- Needed: 15 a year, for a snake robot's joints. This pinion passes a sleeve's torque to a bevel wheel, and holds the front bearing of a shaft inside it.
- Datum: the hinge centre, where both bevel apexes lie; axes at 90°.
- Wheel: 38 teeth, module 1.25, 20°, stub form, 5.5 mm face. Ratio 38:12.
- Sleeve: hexagon 8.94 mm across flats, stations 25.2–30.5, hardened.
- Shim: 16 mm outside, 10 mm bore, front face at 30.5; it takes the thrust.
- Bearing bush: 7.98 mm outside, from 18.8 to 24.3, with a 9.5 mm flange in front. It passes on 1,230 N radially at stall.
- Torque: 3.9 N m at stall, reversing.
- Open teeth, thin grease, dry. Smallest cutter: 1 mm.

Three jobs share one short piece, so they are set one behind the other. The teeth and the bush's seat come first; the hexagonal socket starts at station 25, behind the teeth, so its corners don't weaken them.

At a mean pitch radius of 6.67 mm, 3.9 N m makes 585 N on a tooth. The part is 16MnCr5, turned, with 12 stub teeth milled and the socket broached. Only the head is case-hardened. The socket has 0.8 mm of wall at its corners and must stay tough.

The bush's bore is 8.0 mm and is ground after hardening. It leaves only 0.5 to 0.9 mm under the tooth roots at the toe, where its mouth is chamfered, which is why the bush is bonded with 0.02 mm of play and not pressed. The socket is 9.00 mm across flats and 5.5 mm deep, with 0.5 mm more for the broach's chips. Its 12 mm hub ends flat on the shim. The outside is brass-plated, 5 µm, with the flanks cut to suit.

The part in CadQuery (millimetres):

```python
"""Sleeve pinion. Case-hardened at its head only, and bonded on the twist sleeve's hexagon; its bore holds the shaft bush."""

import math
import cadquery as cq

BREAK = 0.3  # lead-in chamfers
THRUST_T = 0.5
CROTCH = 31
PRESSURE = 20
BEVEL_M, BEVEL_ADDENDUM, BEVEL_SHIFT, BEVEL_BACKLASH = 1.25, 0.8, 0.2, 0.025
PINION_Z, PITCH_Z = 12, 19
TWIST_Z = 2 * PITCH_Z
PLATING = 0.005  # brass on this pinion and its wheel, whose flanks are cut so much under size
TWIST_FACE = 5.5
SLEEVE_HUB_D = 12
SLEEVE_HEX = 9
SLEEVE_SOCKET = 5.5
SHAFT_BUSH_D = 8
UNDER_FLATS, CHIP_ROOM = 0.1, 0.5  # a broach's pilot hole is so much smaller than its flats, and in a blind socket so much deeper


def polar(r, degrees):
    return r * math.cos(math.radians(degrees)), r * math.sin(math.radians(degrees))


def half_section(points):
    """A turned piece's section, from (radius, z)."""
    return cq.Workplane("XZ").polyline(points).close()


def hexagon(across_flats, z):
    """A hexagon at height z, with two flats facing along X."""
    plane = cq.Workplane("XY", origin=(0, 0, z)).transformed(rotate=(0, 0, 30))
    return plane.polygon(6, across_flats / math.cos(math.radians(30)))


def lead_in(d, z, inward):
    """Section of the chamfer at the mouth of a hole, round or hexagonal, that runs up (1) or down (-1) from z."""
    return half_section([(0, z), (d / 2 + BREAK, z), (d / 2 - BREAK, z + inward * 2 * BREAK), (0, z + inward * 2 * BREAK)])


def half_tooth(r, m, teeth, shift, backlash):
    """Half the angle, in degrees, that an involute tooth takes at radius r."""
    pressure, pitch_r = math.radians(PRESSURE), m * teeth / 2
    there = math.acos(min(1, pitch_r * math.cos(pressure) / r))
    at_pitch = (m * (math.pi / 2 + 2 * shift * math.tan(pressure)) - backlash) / (2 * pitch_r)
    return math.degrees(at_pitch + math.tan(pressure) - pressure - math.tan(there) + there)


class Bevel:
    """A straight bevel gear on a right-angle drive: apex at the origin, body toward +Z."""

    def __init__(self, teeth, mate, face, plating=0):
        self.teeth, self.shift = teeth, BEVEL_SHIFT if teeth < mate else -BEVEL_SHIFT
        self.backlash = BEVEL_BACKLASH + 2 * plating
        self.angle = math.atan2(teeth, mate)
        self.distance = BEVEL_M * math.hypot(teeth, mate) / 2
        self.toe = 1 - face / self.distance
        self.addendum = BEVEL_M * (BEVEL_ADDENDUM + self.shift)
        self.working = BEVEL_M * (BEVEL_ADDENDUM - self.shift)
        self.dedendum = self.working + 0.1 + 0.55 * math.cos(self.angle)
        self.first_gap = 90 + (180 / teeth if teeth > mate else 0)  # wheels have a tooth on +Y, pinions a gap
        self.heel_tip = self.point(self.addendum)
        self.toe_root = self.point(-self.dedendum, self.toe)

    def point(self, height, size=1):
        """(radius, z) at a height over the pitch cone; size is 1 at the heel and 0 at the apex."""
        sin, cos = math.sin(self.angle), math.cos(self.angle)
        return size * (self.distance * sin + height * cos), size * (self.distance * cos - height * sin)

    def flank(self):
        """Three points (across, height) of the involute at the heel, from its foot to above the tip."""
        teeth = self.teeth / math.cos(self.angle)
        pitch_r = BEVEL_M * teeth / 2
        foot, top = max(pitch_r - self.working, pitch_r * math.cos(math.radians(PRESSURE))), pitch_r + self.addendum + 0.1
        points = [polar(r, 180 / teeth - half_tooth(r, BEVEL_M, teeth, self.shift, self.backlash)) for r in (foot, (2 * foot + top) / 3, top)]
        return [(across, up - pitch_r) for up, across in points]

    def section(self, size):
        """One gap's section, on +X."""
        r, z = self.point(0, size)
        back = cq.Plane(origin=(r, 0, z), xDir=(0, -1, 0), normal=(math.sin(self.angle), 0, math.cos(self.angle)))
        (half, foot), (mid, rise), (wide, top) = [(size * u, size * v) for u, v in self.flank()]
        low = -size * self.working
        return (
            cq.Workplane(back)
            .moveTo(-wide, top)
            .threePointArc((-mid, rise), (-half, foot))
            .lineTo(-half, low)
            .threePointArc((0, -size * self.dedendum), (half, low))
            .lineTo(half, foot)
            .threePointArc((mid, rise), (wide, top))
            .lineTo(wide, top + size)
            .lineTo(-wide, top + size)
            .close()
            .val()
        )

    def gap(self):
        sections = [self.section(self.toe - 1.1 / self.distance), self.section(1.16)]
        return cq.Workplane(obj=cq.Solid.makeLoft(sections, True))

    def pinion_head(self, mouth_d, hub_d):
        """A pinion's blank: flat toe, face cone and back cone down to the hub."""
        (tip_r, tip_z), front = self.heel_tip, round(self.toe_root[1], 1)
        back = tip_z + (tip_r - hub_d / 2) * math.tan(self.angle)
        return [(mouth_d / 2, front), (front * tip_r / tip_z, front), (tip_r, tip_z), (hub_d / 2, back)]


SLEEVE_BEVEL = Bevel(PINION_Z, TWIST_Z, TWIST_FACE, PLATING)
SLEEVE_TOE = round(SLEEVE_BEVEL.toe_root[1], 1)


def pinion(bevel, section):
    """A bevel pinion: the turned section, less its tooth gaps."""
    gap = bevel.gap()
    gear = half_section(section).revolve(360, (0, 0, 0), (0, 1, 0))
    for i in range(bevel.teeth):
        gear = gear.cut(gap.rotate((0, 0, 0), (0, 0, 1), bevel.first_gap + i * 360 / bevel.teeth))
    return gear


SLEEVE_SHOULDER = CROTCH - THRUST_T
SLEEVE_PINION_OUTSIDE = SLEEVE_BEVEL.pinion_head(SHAFT_BUSH_D + 2 * BREAK, SLEEVE_HUB_D) + [(SLEEVE_HUB_D / 2, SLEEVE_SHOULDER)]
SLEEVE_PINION_INSIDE = [(SHAFT_BUSH_D / 2, SLEEVE_SHOULDER), (SHAFT_BUSH_D / 2, SLEEVE_TOE + BREAK)]

pilot = (
    cq.Workplane("XY", origin=(0, 0, SLEEVE_SHOULDER))
    .circle((SLEEVE_HEX - UNDER_FLATS) / 2)
    .extrude(-(SLEEVE_SOCKET + CHIP_ROOM))
)

result = (
    pinion(SLEEVE_BEVEL, SLEEVE_PINION_OUTSIDE + SLEEVE_PINION_INSIDE)
    .cut(pilot)
    .cut(hexagon(SLEEVE_HEX, SLEEVE_SHOULDER).extrude(-SLEEVE_SOCKET))
    .cut(lead_in(SLEEVE_HEX, SLEEVE_SHOULDER, -1).revolve(360, (0, 0, 0), (0, 1, 0)))
)
```
